Between motor and rear axle of a toy car, this double gear turns freely on a fixed 2 mm steel pin at about 3,350 rpm, and completes a 6.76 : 1 reduction. The motor's acetal pinion has 10 teeth and the axle's acetal gear 26, both of module 0.5 and 20°, each 9.1 mm from the pin; from the inner housing wall, the pinion's teeth run from 0.6 to 5.1 mm, the axle gear's from 3.6 to 6.0, floating 0.2 inward and 0.5 outward, and an outer rib stands at 6.8. On reversing the output teeth see 6.9 N for a moment, there is no regular oiling, and the yearly need is 10,000.

With 10 and 26 teeth on the neighbours, 6.76 : 1 needs a 26-tooth wheel and a 10-tooth pinion here, moulded in one so that no joint carries the torque. Both neighbours are acetal, so this one is PA6: unlike plastics wear less on each other when dry.

From the inner end come a 0.5 mm thrust boss, the wheel to 2.5 mm and the pinion to 6.2 mm. The boss keeps the wheel's teeth off the wall. The length leaves about 0.6 mm of end play, with room for a gate stub. At the worst float the wheel still clears the axle gear by 0.3 mm.

The pinion's teeth are shifted outward by 0.3 module to reduce undercut. On the 2.1 mm that stays in mesh at the worst float, with a form factor of 0.25, they see 6.9 / (2.1 × 0.5 × 0.25) = 26 MPa. The 2.15 mm bore runs free on the pin and leaves 0.95 mm under the teeth.

The model, in CadQuery:

```python
"""Compound gear."""

import math
import cadquery as cq

LEAD_IN = 0.3
RUN_BORE = 2.15
MODULE, PRESSURE_ANGLE, PINION_TEETH, GEAR_TEETH = 0.5, 20, 10, 26
SHIFT, THINNING, PINION_TIP_D, GEAR_TIP_D = 0.3, 0.03, 6.2, 13.9  # long tips keep the mesh when the play is taken up
GEAR_HUB_D = 3.8
COMPOUND_STEPS = (0.5, 2.5, 6.2)  # ends of thrust boss, wheel and pinion; the end play has room for the gate's stub


def gear_outline(teeth, z):
    """Involute teeth, the first on +x; the pinions are shifted out and the wheels in."""
    shift = SHIFT if teeth == PINION_TEETH else -SHIFT
    alpha, pitch = math.radians(PRESSURE_ANGLE), MODULE * teeth / 2
    base, root = pitch * math.cos(alpha), pitch + (shift - 1.25) * MODULE
    tip = (PINION_TIP_D if teeth == PINION_TEETH else GEAR_TIP_D) / 2
    thick = MODULE * (math.pi / 2 + 2 * shift * math.tan(alpha)) - THINNING

    def flank(r, k, side):
        a = math.acos(min(base / r, 1))
        turn = 2 * math.pi * k / teeth + side * (thick / (2 * pitch) + math.tan(alpha) - alpha - math.tan(a) + a)
        return r * math.cos(turn), r * math.sin(turn)

    middle = base + 0.4 * (tip - base)
    outline = cq.Workplane("XY", origin=(0, 0, z)).moveTo(*flank(root, 0, -1))
    for k in range(teeth):
        outline = (
            outline.lineTo(*flank(base, k, -1))
            .threePointArc(flank(middle, k, -1), flank(tip, k, -1))
            .threePointArc(flank(tip, k, 0), flank(tip, k, 1))
            .threePointArc(flank(middle, k, 1), flank(base, k, 1))
            .lineTo(*flank(root, k, 1))
            .threePointArc(flank(root, k + 0.5, 0), flank(root, k + 1, -1))
        )
    return outline.close()


boss, wheel, end = COMPOUND_STEPS
gear = (
    cq.Workplane("XY")
    .circle(GEAR_HUB_D / 2)
    .extrude(boss)
    .union(gear_outline(GEAR_TEETH, boss).extrude(wheel - boss))
    .union(gear_outline(PINION_TEETH, wheel).extrude(end - wheel))
    .faces("<Z")
    .workplane(origin=(0, 0, 0))
    .hole(RUN_BORE)
)
gear = gear.faces("<Z").edges(cq.selectors.RadiusNthSelector(0)).chamfer(LEAD_IN)

result = gear
```
